This is the pivot on which a prosthetic thumb is turned by hand. It also pulls the friction clutch together.

Heights are from the underside of a fixed steel ring, 3 mm thick. Its hole is 5.2 mm across, with two flats 4.3 mm apart, and must keep the post from turning. Above it a yoke turns with a bronze bush, bore 5.04 mm, from 4.1 to 9.6 mm; the post presses on the bush's top face. The yoke's upright stands beside the post, 3.8 mm from its axis, from 8.4 to 18 mm. Below the ring come disc springs with a 4.2 mm bore, 3.3 mm high in all, then a bronze nut M4 x 0.5, 2 mm thick. A cover closes 5.6 mm below the ring.

On top, at 15 mm, sits a rubber end cap with a socket 5.1 mm wide and 4.05 mm deep.

Pull: 840 N always, 1,100 N with 25 kg on the thumb. Friction under the head twists the post with 0.4 N m. Indoors, near skin. 100 a year.

The post is a shouldered bolt, turned from stainless 303, which cuts well and hardly rusts indoors, though sweat can pit it sooner than 304.

From the top: a nipple 5 mm across and 4 mm long for the rubber cap, a 7 mm head from 15 down to 9.6 mm, a 5 mm journal through the bush, and an M4 x 0.5 thread down to -5.4 mm. That fills the nut and stays inside the cover.

Two flats 4.1 mm apart key the journal in the ring. They take the 0.4 N m and hold the post while the nut is set from below. They end at 3.4 mm, so the bush runs on a full round.

The weakest section is the thread's run-out groove, 3.3 mm across. It carries 1,100 / 8.55 = 129 MPa, where this steel yields at 190 or more. The groove lets the thread be cut to full depth.

CAD program (CadQuery, mm):

```python
"""Thumb post."""

import cadquery as cq

SHEET = 3
YOKE_TOP = 8.4
SLEEVE_FLANGE = (9, 1.2)
POST_D = 7
POST_JOURNAL = 5
POST_FLATS = 4.1
POST_TOP = 15
POST_NIPPLE = (5, 4)
POST_END = -5.4
POST_THREAD = 4
POST_FLATS_TOP, POST_RELIEF = SHEET + 0.4, (3.3, -0.6, 0.4)


def post_outside():
    """From the threaded end up to the nipple that carries the rubber cap."""
    shoulder, head, top = POST_RELIEF[2], YOKE_TOP + SLEEVE_FLANGE[1], POST_TOP + POST_NIPPLE[1]
    return [(POST_THREAD / 2 - 0.4, POST_END), (POST_THREAD / 2, POST_END + 0.4), (POST_THREAD / 2, shoulder), (POST_JOURNAL / 2 - 0.2, shoulder),
            (POST_JOURNAL / 2, shoulder + 0.2), (POST_JOURNAL / 2, head), (POST_D / 2, head), (POST_D / 2, POST_TOP), (POST_NIPPLE[0] / 2, POST_TOP), (POST_NIPPLE[0] / 2, top)]


side = post_outside()
post = (
    cq.Workplane("XZ")
    .polyline([(0, side[0][1]), *side, (0, side[-1][1])])
    .close()
    .revolve(360, (0, 0, 0), (0, 1, 0))
)

relief = (
    cq.Workplane("XY", origin=(0, 0, POST_RELIEF[1]))
    .circle(POST_JOURNAL)
    .circle(POST_RELIEF[0] / 2)
    .extrude(POST_RELIEF[2] - POST_RELIEF[1])
)

# keyed in the steel ring
flats = (
    cq.Workplane("XY")
    .pushPoints([(s * (POST_FLATS / 2 + 4) / 2, 0) for s in (-1, 1)])
    .rect(4 - POST_FLATS / 2, 8)
    .extrude(POST_FLATS_TOP)
)

result = post.cut(relief).cut(flats)
```
